Lamps behind a toy robot's face must show as two glowing eye rings and a smile. This piece carries their light to the surface.

Take the point midway between the eyes, on the front of the wall that carries the lamps' windows, as datum. The windows are 24.6 mm across at 20.6 either side, and 12.3 mm at 27.8 below.

The face has 27.3 mm holes over the eyes and a slot 2.4 mm wide, an arc of 164° and 9.2 radius centred 23.8 below. Its outer surface is a cylinder of 205 mm radius, 12.0 above datum at 7.3 below the eyes. Its bosses press on this piece 1.3 above datum, with 2.6 mm screws at (±12, 21.7) and (±20, −30.3).

A dark pupil, 20.3 across, fills each ring's middle. It is held by a 2.2 mm screw from behind, sits 2.0 above datum, and has a gate stub up to 0.7 long under its rim. 100,000 a year.

Rings and smile have to line up with three openings in the face, so they stand on one common plate, 1.3 mm thick. The face's bosses clamp it through four 2.9 mm holes; it needs no fixing of its own.

I mould it in milky polycarbonate: it spreads the lamps' light and doesn't crack when a finger presses an eye.

Each ring is 26.9 mm across at the front and about 3.2 mm wide, and ends on the face's curve, so it lies flush. The smile is a rib that narrows to 1.9 mm at the front, where it clears its slot by 0.25 mm on each side.

The pupils drop into 20.4 mm wells. A raised seat in the middle of each, 0.7 mm high, holds the pupil's rim off the floor and leaves room for its gate stub. The same seat is sunk from behind, so the wall under the screw's head stays 1.3 mm thick. The plate's back is flat, and the mould parts there.

The model, in CadQuery:

```python
"""Face diffuser. Milky rings and a smile that carry the lamps' light out through the face.

The brief's datum lies at (0, 210.3, 27) here; y runs up the face, and z forward out of it.
"""

from math import cos, radians, sin, tan
import cadquery as cq

DRAFT = 0.7
PLAY = 0.1
PIN_DRAFT = 0.55
CLEAR = 2.9
SMALL_CLEAR = 2.5
SMALL_BOSS = 4.6
FACE_FRONT = 39
FACE_Z = 203
FACE_R = 205
EYES, EYE_D, PUPIL_D = [(20.6, 210.3), (-20.6, 210.3)], 27, 20.1
SMILE_Z, SMILE_R, SMILE_WIDTH, SMILE_ARC = 186.5, 9.2, 1.9, 164
BULKHEAD = 27
DIFFUSER_THICK = 1.3
FACE_SCREWS = [(s * x, z) for s in (1, -1) for x, z in ((12, 232), (20, 180))]
GATE_ROOM = 0.7
DIFFUSER = [(24, 174.5), (24, 188), (35.3, 203), (35.3, 218), (16, 236)]


def slope(angle):
    return tan(radians(angle))


def both_sides(points):
    return [*points, *((-x, y) for x, y in points[::-1])]


def cones(places, d, z0, z1, draft=DRAFT):
    """Round bodies that are d across at z1 and widen toward z0."""
    foot, way, high = cq.Vector(0, 0, z0), cq.Vector(0, 0, z1 - z0), abs(z1 - z0)
    if draft:
        body = cq.Solid.makeCone(d / 2 + high * slope(draft), d / 2, high, foot, way)
    else:
        body = cq.Solid.makeCylinder(d / 2, high, foot, way)
    return cq.Workplane("XY").pushPoints(places).eachpoint(lambda loc: body.moved(loc))


def drafted(rim, root, tip, draft=DRAFT):
    """Extrudes an outline from the height root to the height tip, toward which it narrows."""
    narrow = rim.offset2D(-abs(tip - root) * slope(draft), "intersection")[0]
    return cq.Solid.makeLoft(
        [rim.moved(cq.Location((0, 0, root))), narrow.moved(cq.Location((0, 0, tip)))], True
    )


def outline(points, r):
    wire = cq.Wire.makePolygon([cq.Vector(x, y, 0) for x, y in points], close=True)
    return wire.fillet2D(r, wire.Vertices())


def face_curve(back=0):
    """All that lies behind the face's cylinder, set back by so much."""
    return (
        cq.Workplane("YZ", origin=(-60, FACE_Z, FACE_FRONT - FACE_R))
        .circle(FACE_R - back)
        .extrude(120)
    )


def smile(grow=0):
    """A stretch of a ring with round ends."""
    outer, inner = (SMILE_R + w * (SMILE_WIDTH / 2 + grow) for w in (1, -1))
    start, end = 270 - SMILE_ARC / 2, 270 + SMILE_ARC / 2

    def at(r, angle):
        return r * cos(radians(angle)), SMILE_Z + r * sin(radians(angle))

    return (
        cq.Workplane("XY")
        .moveTo(*at(outer, start))
        .threePointArc(at(outer, 270), at(outer, end))
        .tangentArcPoint(at(inner, end), relative=False)
        .threePointArc(at(inner, 270), at(inner, start))
        .tangentArcPoint(at(outer, start), relative=False)
        .wire()
        .val()
    )


DIFFUSER_TOP = BULKHEAD + DIFFUSER_THICK
PUPIL_SEAT = DIFFUSER_TOP + GATE_ROOM

result = (
    cq.Workplane(obj=drafted(outline(both_sides(DIFFUSER), 3), BULKHEAD, DIFFUSER_TOP))
    .union(cones(EYES, EYE_D - 0.1, DIFFUSER_TOP, FACE_FRONT))
    .union(cq.Workplane(obj=drafted(smile(0.08), DIFFUSER_TOP, FACE_FRONT, 0.55)))
    .intersect(face_curve())
    .cut(cones(EYES, PUPIL_D + 3 * PLAY, FACE_FRONT, DIFFUSER_TOP, PIN_DRAFT))
    .union(cones(EYES, SMALL_BOSS + 2.6, DIFFUSER_TOP, PUPIL_SEAT))  # raised seats keep the pupils' gate stubs off the floor
    .cut(cones(EYES, SMALL_BOSS, BULKHEAD, PUPIL_SEAT - DIFFUSER_THICK, DRAFT))
    .cut(cones(FACE_SCREWS, CLEAR, BULKHEAD, DIFFUSER_TOP, 0))
    .cut(cones(EYES, SMALL_CLEAR, BULKHEAD, PUPIL_SEAT, 0))
)
```
